In a tank blow moulding machine, five nested sleeves form the ring piston that pushes molten polyethylene out of the head. This part joins them to the hydraulic ram above.

- Datum: the sleeves' level tops and common axis. Seen from above, angles run anticlockwise from a fixed upright guide rod, 20 mm thick and 334 mm off the axis.
- Sleeves: they fill the ring between 240 and 640 mm diameter. Each has two opposite M16 threads, 36 mm deep, on circles of 600, 520, 440, 360 and 280 mm, at 60, 120, 180, 240 and 300°.
- Ram: foot 420 mm across with a 200 mm bore, four 22 mm holes on a 365 mm circle from 22.5°. A 570 mm insulating board and a tray, 22 mm together, lie under it.
- Centre: a 160 mm stem passes through.
- Room: a 700 mm bore; stroke 380 mm.

The ram pushes with 4485 kN and never pulls; the melt answers with 162 bar. The piston may turn 4 mm at its rim. About 200 °C. 40 a year.

The ram's foot covers only the inner sleeves, so this disc must carry the push out to the others. Melt outside the 420 mm foot presses up with 16.2 × π × (320² − 210²) = 2970 kN, about 59 mm beyond its edge. Taken as a plain cantilever, a 70 mm plate then sees about 163 N/mm² there. But nothing clamps the disc at that edge: it dishes as a ring, and its bore sees the most. With the foot's push spread evenly, it acts at a mean radius of 161.5 mm and the melt's at 235.1 mm, so the ring carries M = 4485 kN × 73.6 mm / 2π = 52.5 kN m. That gives 6M / (70² × 82 × ln(334/82)) = 560 N/mm² at the bore and 328 at the innermost M16 holes, whose edges see about three times as much. 42CrMo4 yields at about 600 N/mm².

A 70 mm disc would therefore crack from these holes. This one is 120 mm thick, which brings the bore to 190 N/mm² and the holes' edges to about 335; steel this thick yields at about 500 when it is at 200 °C. Each shot swings those edges by ±168 N/mm². Half the tensile strength of 800, less a fifth for the drilled surface and a fifth for the mean stress, leaves about ±250.

The 50 mm over a 70 mm disc go upward, and are asked of the neighbours' designers: the ram and its cylinder sit 50 mm higher, and the lantern and posts that carry the cylinder, the guide rod and the stem are 50 mm longer. The machine grows as much taller. The M16 screws are 120 mm long, and reach 28 mm into the sleeves. The disc is turned and then drilled.

Ram and melt both press the sleeves against the disc. Two M16 screws a sleeve are therefore enough, as they carry only weight and drag. Their heads sit in pockets 28 mm deep, so the insulating board lies flat. Four M20 threads, 38 mm deep, take the ram's bolts.

The disc is 668 mm across, which puts the guide rod's axis exactly on its rim. A half-round notch of 22 mm runs along the rod with 1 mm of play, well inside the 4 mm allowed. The 164 mm bore clears the stem by 2 mm a side.

The part in CadQuery (millimetres):

```python
"""Piston cap."""

from math import asin, cos, degrees, radians, sin
import cadquery as cq


def circle(d, n, start=0):
    return [(d / 2 * cos(radians(start + 360 * k / n)), d / 2 * sin(radians(start + 360 * k / n))) for k in range(n)]


CLEAR = {5: 5.5, 6: 6.6, 8: 9, 10: 11, 12: 13.5, 14: 16, 16: 17.5, 20: 22, 24: 26, 30: 33, 36: 39}
HEAD_TOP = 5160
CROWN_Z = 5750
HEAD_BORE = 640
STEM_D = 160
SLEEVE_WALL = 40
PISTON_CAP = (668, 120)
CAP_COUNTERBORE = (26, 28)
RAM_BOLTS = (365, 4, 22.5)
GUIDE_R = 334
POST_H = CROWN_Z - HEAD_TOP
GUIDE_ROD = (20, POST_H + 20)
INLET_Y = 110
FEED_SLOT_R = 328
INLET_ANGLE = degrees(asin(INLET_Y / FEED_SLOT_R))
LAYERS = ((INLET_ANGLE, 280, 745), (180 - INLET_ANGLE, 220, 745), (180 + INLET_ANGLE, 170, 770), (-INLET_ANGLE, 130, 770))


def sleeve_screws(k, turn=0):
    return circle(HEAD_BORE - (2 * k + 1) * SLEEVE_WALL, 2, 60 * (k + 1) - turn)


def cap_screws():
    return [hole for k in range(len(LAYERS) + 1) for hole in sleeve_screws(k)]


d, thick = PISTON_CAP
result = (
    cq.Workplane("XY")
    .circle(d / 2)
    .circle((STEM_D + 4) / 2)
    .extrude(thick)
    .faces(">Z")
    .workplane(origin=(0, 0, thick))
    .pushPoints(cap_screws())
    .cboreHole(CLEAR[16], *CAP_COUNTERBORE)
    .faces(">Z")
    .workplane(origin=(0, 0, thick))
    .pushPoints(circle(*RAM_BOLTS))
    .hole(20, 38)
    .faces(">Z")
    .workplane(origin=(0, 0, thick))
    .pushPoints([(GUIDE_R, 0)])
    .hole(GUIDE_ROD[0] + 2)  # half-round notch for the guide rod, which keeps the piston from turning
)
```
